This cross member ties two upright 20 mm aluminium legs of a drone's landing frame together and carries the drone's body. Taking the middle of the body's flat underside as datum, the leg axes stand at x = ±212 mm, and two clamps 14 mm wide at x = ±66 mm press the member up against that underside, with 30 mm of height below it for member and clamp together. A 3 g landing puts 213 N down at each clamp; the frame is TIG welded and then anodised in one piece, and 400 members are needed a year.

This is a short beam with welded ends, so I use 6061 tube, which welds to the legs. It is 18 mm across with a 1.5 mm wall, leaving 12 mm below it for the clamps.

Taken as simply supported at the leg axes, it sees 213 N × 146 mm = 31 N·m. With a section modulus of 296 mm³ that is 105 MPa, against a yield of about 276 MPa away from the welds.

The ends are coped to the 20 mm legs, so the weld follows a close joint. The tube is first sawn off 6 mm short of each leg's axis. That removes the thin horns a full cope would leave, and opens at most 1.6 mm at the sides for the weld to bridge.

A 3 mm vent in the underside, at x = 150 mm, lets hot gas out during welding. It lies outboard of the clamp, where the bending is smaller.

With the vent alone, the tube would not drain after anodising: the legs close both its ends, and one small hole cannot let air in while the acid runs out. So there is a second 3 mm hole in the underside, at x = −190 mm. The frame must be hung upright but tilted about 10°, with that end lowest: air then enters at the vent, and all but a drop runs out for the rinse to thin. If the legs held the ends rigidly, the tube would see 16 N·m at this hole, or about 64 MPa, against a yield of about 105 MPa where welding has softened it.

CAD program (CadQuery, mm):

```python
"""Top rail. The origin is on the tube's axis, midway between the legs: 9 mm below the body's underside, and 140 mm to the front or rear of its middle."""

import cadquery as cq

TRACK_X = 212
FRAME_WALL = 1.5
LEG_D = 20
TOP_RAIL_D = 18
HORN = 6
VENT_D = 3
VENT_X = 150
DRAIN_X = -190  # near the end that hangs lowest after anodising

legs = (
    cq.Workplane("XY")
    .pushPoints([(-TRACK_X, 0), (TRACK_X, 0)])
    .circle(LEG_D / 2)
    .extrude(TOP_RAIL_D, both=True)
)

# Air enters at the vent while acid runs out at the drain
vents = (
    cq.Workplane("XY")
    .pushPoints([(VENT_X, 0), (DRAIN_X, 0)])
    .circle(VENT_D / 2)
    .extrude(-TOP_RAIL_D)
)

result = (
    cq.Workplane("YZ", origin=(HORN - TRACK_X, 0, 0))
    .circle(TOP_RAIL_D / 2)
    .circle(TOP_RAIL_D / 2 - FRAME_WALL)
    .extrude(2 * (TRACK_X - HORN))
    .cut(legs)
    .cut(vents)
)
```
